- At the tip of a spray arm, this part holds a small motor, shaft down, and leads the liquid on to the disc that the motor spins.
- Datum: the motor's axis, at its lower face.
- Motor: sealed, 24.4 mm across, 30.8 long; its leads leave at the top.
- Disc: 54 mm across, its wet face 2 mm under the datum, at 5,000 rpm. Spray must leave its edge freely.
- Feed: 0.75 l/min through a hose barb with a 9 mm long M5 thread. The liquid has to land well inside the disc's edge.
- Arm: a flat face, 16 mm from the axis, with two M3 screws 12 mm apart and 36 mm above the datum. They reach 6 mm in.
- Crop chemicals, water, sun.
- 300 a year; the motor must be replaceable.

Acetal stands water and most crop sprays, and turns cleanly from bar, so 300 a year need no mould. How long it lasts in strong sun is to be tested.

The motor slides up into a 24.5 mm bore, and an M3 set screw through the 5.75 mm wall holds it. Above it the bell is solid but for a 6 mm hole for the leads, which is sealed.

The rim is 62 mm across and ends level with the datum, so the disc runs below it and nothing catches the spray. From the rim a 30 degree shoulder rises to a 36 mm neck. The feed hole is drilled square to that shoulder, which gives the barb a nearly flat seat and aims the liquid inward: it lands about 16 mm from the axis, on a disc of 27 mm radius.

A flat milled 2 mm deep into the neck meets the arm. Its two threads are 8 mm deep and lie above the motor's bore, where the acetal is solid.

The part in build123d (millimetres):

```python
"""Nozzle bell."""

import math
from functools import cache
from build123d import *

X, Y, Z = Vector(1, 0, 0), Vector(0, 1, 0), Vector(0, 0, 1)
SIDES = (-1, 1)
FLOOR = (Align.CENTER, Align.CENTER, Align.MIN)
PITCH = {3: 0.5, 4: 0.7, 5: 0.8, 6: 1.0}  # ISO coarse threads
LEAD_IN = 0.4
ROD_Y = (208, 800)
BELL_Y = 816
BELL_D = 62
BELL_H = 42
BELL_NECK = 36
BELL_FEED = 24
BELL_RIM = 8
BELL_SLOPE = 30


def sin(degrees):
    return math.sin(math.radians(degrees))


def cos(degrees):
    return math.cos(math.radians(degrees))


def along(at, way, x=None):
    """The place whose origin is at and whose z points along way."""
    return Location(Plane(Vector(at), x_dir=x, z_dir=Vector(way)))


def boss(d, length, at=(0, 0, 0), way=Z, mode=Mode.ADD):
    with Locations(along(at, way)):
        Cylinder(d / 2, length, align=FLOOR, mode=mode)


def hole(d, depth, at=(0, 0, 0), way=Z):
    boss(d, depth, at, way, Mode.SUBTRACT)


def tapped(d, depth, at=(0, 0, 0), way=Z):
    """A blind thread and the core hole beyond it."""
    hole(d, depth, at, way)
    hole(d - PITCH[d], depth + 2 * PITCH[d], at, way)


def brick(x, y, z, mode=Mode.ADD):
    """A box from the spans along x, y and z."""
    with Locations(tuple(sum(span) / 2 for span in (x, y, z))):
        Box(*(abs(b - a) for a, b in (x, y, z)), mode=mode)


def outline(corners, radius=0, plane=Plane.XY):
    """A polygon with rounded corners; a corner (x, y, r) has a radius of its own."""
    with BuildSketch(plane) as shape:
        points = [c[:2] for c in corners]
        clockwise = sum(a[0] * b[1] - a[1] * b[0] for a, b in zip(points, points[1:] + points[:1])) < 0
        Polygon(*(points[::-1] if clockwise else points), align=None)
        for x, y, r in [(*c, radius)[:3] for c in corners]:
            if r:
                fillet(shape.vertices().sort_by_distance((x, y, 0))[0], r)
    return shape.sketch


def turned(profile, edge=LEAD_IN, mode=Mode.ADD):
    """Revolves corners (diameter, z) about z, and chamfers the square outside corners that have room for it."""
    points = [Vector(d / 2, z) for d, z in profile]
    hand, corners = sum(a.cross(b).Z for a, b in zip(points, points[1:] + points[:1])), []
    for before, p, after in zip(points[-1:] + points, points, points[1:] + points[:1]):
        a, b = p - before, after - p
        square = abs(a.dot(b)) < 1e-6 and a.cross(b).Z * hand > 0 and p.X > 0 and min(a.length, b.length) >= 2.4 * edge > 0
        corners += [p - a.normalized() * edge, p + b.normalized() * edge] if square else [p]
    revolve(outline([(c.X, c.Y) for c in corners], 0, Plane.XZ), Axis.Z, mode=mode)


BELL_DROP, BELL_SCREW = 6, (6, 12)  # the spray arm has two rods: how far the bell's top lies under their axes; its screws, to each side of the middle and under those axes
MOTOR_SEAT = 24.5
MOTOR_L = 30.8
MOTOR_SCREW = 22
FEED_AT = Vector(0, BELL_FEED, BELL_RIM + (BELL_D / 2 - BELL_FEED) * sin(BELL_SLOPE) / cos(BELL_SLOPE))
FEED_WAY = Vector(0, sin(BELL_SLOPE), cos(BELL_SLOPE))  # square to the shoulder: the liquid lands well inside the disc's edge


@cache
def make_nozzle_bell():
    """Rim on z = 0; the flat for the arm looks to -y, the feed lies toward +y."""
    flat, shoulder = BELL_Y - ROD_Y[1], BELL_RIM + (BELL_D - BELL_NECK) / 2 * sin(BELL_SLOPE) / cos(BELL_SLOPE)
    with BuildPart() as bell:
        turned([(BELL_D - 4, 0), (BELL_D, 0), (BELL_D, BELL_RIM), (BELL_NECK, shoulder), (BELL_NECK, BELL_H), (0, BELL_H), (0, MOTOR_L), (MOTOR_SEAT, MOTOR_L), (MOTOR_SEAT, 3), (BELL_D - 4, 3)])
        brick((-BELL_D / 2, BELL_D / 2), (-BELL_D / 2, -flat), (BELL_H - 13, BELL_H), Mode.SUBTRACT)
        hole(6, BELL_H)  # for the leads, which are potted in with silicone
        hole(5, 14, FEED_AT + FEED_WAY, -FEED_WAY)
        hole(3, BELL_NECK / 2, (0, 0, MOTOR_SCREW), X)
        for s in SIDES:
            tapped(3, 8, (s * BELL_SCREW[0], -flat, BELL_H + BELL_DROP - BELL_SCREW[1]), Y)
    return bell.part


result = make_nozzle_bell()
```
